At each end of a vacuum pump's motor, one of these holds a 10 × 26 × 8 mm ball bearing in two greased rubber rings (26 mm bore, 1.5 mm cord) that damp a rotor turning at 56,000 rpm; the bearing must still slide under a 40 N preload. Measured from a seat face in the base, with three M3 threads on a 51 mm circle and 62 mm of room across, a 44 mm bore runs 11 mm inward before it narrows; the bearing's outer end lies 2.6 mm outside the seat at the lower place and 2.95 mm at the upper, a flat cover lies 3 mm outside, and washers 26 mm across behind the bearing need a stop 7 mm inward. A shaft of up to 15 mm passes through, thrust reaches 50 N, the upper place also takes a 3 mm temperature probe beside the bearing, and 2,000 are made a year.

Rubber must carry the bearing, so metal may not touch its outside: the 26.15 mm pocket leaves 0.075 mm all round. Two grooves 28.7 mm across leave 1.35 mm for the 1.5 mm cord, a squeeze of 10%. I expect the bearing to slide at about 15 N, well under its preload; this is to be tested.

The grooves are centred 2.4 and 6.2 mm from the outer face. Both lie over the bearing at either place, so one part serves both.

A 60 mm flange, 3 mm thick, sits on the base, and a 43.98 mm body centres the mount in the bore. The washers rest on a lip 2 mm thick, sheared by only 50 / (π × 26.15 × 2) = 0.3 MPa. Its 21 mm hole clears the shaft by at least 3 mm.

The probe's 3.1 mm hole, 18 mm from the axis, leaves 2.1 mm of metal beside the grooves. It stays empty in the lower mount. Each is turned from 6061-T6 and drilled.

CAD program (FreeCAD, mm):

```python
"""Bearing mount. z = 0 is its outer face, 3 mm outside the base's seat face; z runs inward."""

import math

import FreeCAD as App
import Part
from FreeCAD import Vector

SLIP, EDGE, LEAD_IN = 0.05, 0.5, 0.3  # radial play of a slip fit; edge breaks
CLEAR = {3: 3.4, 4: 4.5, 6: 6.6}
DAMPER = (26, 1.5)
MOTOR_R = 22
BEARING_D = 26
MOUNT_R, MOUNT_T, MOUNT_H = 30, 3, 12
MOUNT_POCKET_R, MOUNT_POCKET_H, LIP_R = 26.15 / 2, 10, 10.5
DAMPER_Z, DAMPER_W, DAMPER_SQUEEZE = (2.4, 6.2), 2, 0.1  # with PFPE grease a bearing should slide in its rings at about 15 N, against 40 of preload; to be tested
COVER_SCREW_R = 25.5
COVER_SCREWS = 3
COVER_SCREW_AT = 60
PROBE_R = 18
PROBE_D = 3


def turned(profile):
    """The solid that an (r, z) outline sweeps about the z axis."""
    points = [Vector(r, 0, z) for r, z in profile]
    face = Part.Face(Part.makePolygon(points + points[:1]))
    return face.revolve(Vector(0, 0, 0), Vector(0, 0, 1), 360)


MOUNT_FIT_R = MOTOR_R - 0.01
MOUNT_OUTSIDE = [(MOUNT_FIT_R - EDGE, MOUNT_H), (MOUNT_FIT_R, MOUNT_H - 1), (MOUNT_FIT_R, MOUNT_T), (MOUNT_R, MOUNT_T), (MOUNT_R, 0)]
MOUNT_BORE = [(MOUNT_POCKET_R + LEAD_IN, 0), (MOUNT_POCKET_R, LEAD_IN), (MOUNT_POCKET_R, MOUNT_POCKET_H), (LIP_R, MOUNT_POCKET_H), (LIP_R, MOUNT_H)]
DAMPER_GROOVE_R = BEARING_D / 2 + (1 - DAMPER_SQUEEZE) * DAMPER[1]

mount = turned(MOUNT_OUTSIDE + MOUNT_BORE)
for z in DAMPER_Z:
    mount = mount.cut(Part.makeCylinder(DAMPER_GROOVE_R, DAMPER_W, Vector(0, 0, z - DAMPER_W / 2)))
for i in range(COVER_SCREWS):
    angle = math.radians(COVER_SCREW_AT + i * 360 / COVER_SCREWS)
    position = Vector(COVER_SCREW_R * math.cos(angle), COVER_SCREW_R * math.sin(angle), 0)
    mount = mount.cut(Part.makeCylinder(CLEAR[3] / 2, MOUNT_H, position))
mount = mount.cut(Part.makeCylinder(PROBE_D / 2 + SLIP, MOUNT_H, Vector(PROBE_R, 0, 0)))  # takes the thermistor

result = mount
Part.show(result)
```
